We need a small shelf that carries one rubber mount under a generating set or a battery case in a forestry machine.

- The mount is a bobbin, 50 mm in diameter and 40 mm high, with an M10 thread in its foot. Its screw comes up from below.
- The mount's axis stands 52 mm from the shelf's root.
- At seven places the root meets an upright face of structural steel. At the other three, the first 20 mm lie on top of a 30 mm square steel tube.
- Most mounts carry up to about 25 kg, but the two at the generator's end of the generating set carry about 43 kg each. Allow five times that for jolts, so 2.1 kN downwards.
- The shelf stays in the machine for life, outdoors and in the wet.
- 120 a year.

The shelf is a short cantilever fixed to steel, so I cut it from 10 mm S355 plate by laser and weld it on. No fold or gusset is needed: 2.1 kN × 52 mm = 109 N m, and a section of 70 × 10 mm has a modulus of 1,167 mm³, which gives 94 MPa, about a quarter of the steel's yield strength.

The plate is 70 mm wide and reaches 80 mm from its root. That puts steel under the whole 50 mm foot of the mount, with 3 mm beyond it at the tip. An 11 mm hole at 52 mm lets the M10 screw through with some play for welding errors. The two outer corners are rounded to 20 mm, so they catch neither hands nor hoses. The root edge stays straight and square. It can butt against an upright face or lie on a tube, so one shape serves all ten places.

The part in build123d (millimetres):

```python
"""Mount bracket."""

from build123d import *

MOUNT_REACH = 52
BRACKET = 10
CLEARANCE = {3: 3.4, 4: 4.5, 5: 5.5, 6: 6.6, 8: 9, 10: 11, 12: 13.5, 16: 17.5}
CUT = Mode.SUBTRACT
CENTRE = [(0, 0)]


def outline(corners):
    """A polygon; a third number rounds that corner."""
    with BuildSketch() as sketch:
        Polygon(*[corner[:2] for corner in corners], align=None)
        for corner in corners:
            if len(corner) == 3 and corner[2]:
                fillet(sketch.vertices().sort_by_distance((*corner[:2], 0))[0], corner[2])
    return sketch.sketch


def slab(corners, start, end, plane=Plane.XY, mode=Mode.ADD):
    extrude(plane.offset(start) * outline(corners), amount=end - start, dir=plane.z_dir, mode=mode)


def rod(d, start, end, spots=CENTRE, plane=Plane.XY, mode=Mode.ADD):
    with Locations(*[plane.location * Location((u, v, (start + end) / 2)) for u, v in spots]):
        Cylinder(d / 2, abs(end - start), mode=mode)


def drill(d, spots=CENTRE, start=-300, end=300, plane=Plane.XY):
    rod(d, start, end, spots, plane, CUT)


with BuildPart() as bracket:
    slab([(0, -35), (MOUNT_REACH + 28, -35, 20), (MOUNT_REACH + 28, 35, 20), (0, 35)], 0, BRACKET)
    drill(CLEARANCE[10], [(MOUNT_REACH, 0)])

result = bracket.part
```
